On each side of the robot a suspension leg slopes down to the rear at 40°. A push-pull rod has to be anchored above it, and this part is the anchor. Ten a year.

The datum is the centre of the rod's lower ball. The leg's top face passes 82 mm straight below it; the leg is 20 mm wide and centred on the ball. The rod end has an eye 20 mm across and a ball 9 mm wide, held by an M6 bolt that runs across the leg. Two flanged bushes, 8.9 mm in diameter, go in from the outside and reach 5.5 mm from flange to ball. The rod rises from the ball and leans up to 9° as the suspension moves. It pushes or pulls with 70 N. Soil and water fall on the part from above.

The ball is best held from both sides, so the rod end sits inside an open-topped box tube with its bolt through both walls. The width follows from the bushes: 9 mm of ball and 5.5 mm on each side make 20 mm, the same as the leg.

I saw it from 40 x 20 x 1.5 mm S235 tube, since it is welded to the leg. The foot is cut at 40° to lie on the leg's top face. Inside it is 37 x 17 mm, which leaves the 20 mm eye free to lean. The top ends 9 mm above the ball, so the rod's thicker shank stays outside.

The 9 mm bolt holes fit the bushes. Each wall takes 35 N on 8.9 x 1.5 mm, under 3 MPa.

An open top collects water, so a 12 mm drain goes through the rear wall, with its centre 10.5 mm above the lowest corner of the foot. The soil sets its size: crumbs of up to 8.5 mm fall in past the eye. They can block a 5 mm drain, and the tube then fills with water, but 12 mm is wider than they are. The hole fits the wall's 15 mm flat and leaves 4.5 mm below it for the weld.

CAD program (CadQuery, mm):

```python
"""Post."""

import math
import cadquery as cq


def sin(angle):
    return math.sin(math.radians(angle))


def cos(angle):
    return math.cos(math.radians(angle))


def tan(angle):
    return math.tan(math.radians(angle))


WHEEL_D = 175
LEG_ANGLE, LEG_L, APEX = 40, 547, 4.5  # a second leg slopes down to the front; the two axes cross APEX above the suspension's pivot
LEG_H = 45
POST_W = 40
TUBE_W = 20
TUBE_T = 1.5
TUBE_R = 2.5
AXLE_Z = WHEEL_D / 2
PIVOT_Z = AXLE_Z + LEG_L * sin(LEG_ANGLE) - APEX
POST_X, POST_Z, POST_TOP, POST_HOLE, DRAIN_D = -293, PIVOT_Z - 130, 9, 9, 12  # the drain is wider than the crumbs that fall in past the eye
POST_FOOT = PIVOT_Z + APEX + LEG_H / 2 / cos(LEG_ANGLE) + POST_X * tan(LEG_ANGLE) - POST_Z
DRAIN_Z = POST_FOOT - POST_W / 2 * tan(LEG_ANGLE) + 10.5


def rounded_bar(w, h, r):
    return (
        cq.Workplane("XY", origin=(0, 0, POST_TOP))
        .rect(w, h)
        .extrude(POST_FOOT - POST_TOP - POST_W)
        .edges("|Z")
        .fillet(r)
    )


def box_tube(w, h):
    return rounded_bar(w, h, TUBE_R).cut(
        rounded_bar(w - 2 * TUBE_T, h - 2 * TUBE_T, TUBE_R - TUBE_T)
    )


below_foot = (
    cq.Workplane("XZ")
    .polyline([
        (-POST_W, POST_FOOT - POST_W * tan(LEG_ANGLE)),
        (POST_W, POST_FOOT + POST_W * tan(LEG_ANGLE)),
        (POST_W, POST_FOOT - 2 * POST_W),
        (-POST_W, POST_FOOT - 2 * POST_W),
    ])
    .close()
    .extrude(TUBE_W, both=True)
)
eye = cq.Workplane("XZ").circle(POST_HOLE / 2).extrude(TUBE_W / 2, both=True)
drain = (
    cq.Workplane("YZ", origin=(-POST_W / 2, 0, DRAIN_Z))
    .circle(DRAIN_D / 2)
    .extrude(TUBE_T)
)

post = box_tube(POST_W, TUBE_W).cut(below_foot).cut(eye).cut(drain)

result = post
```
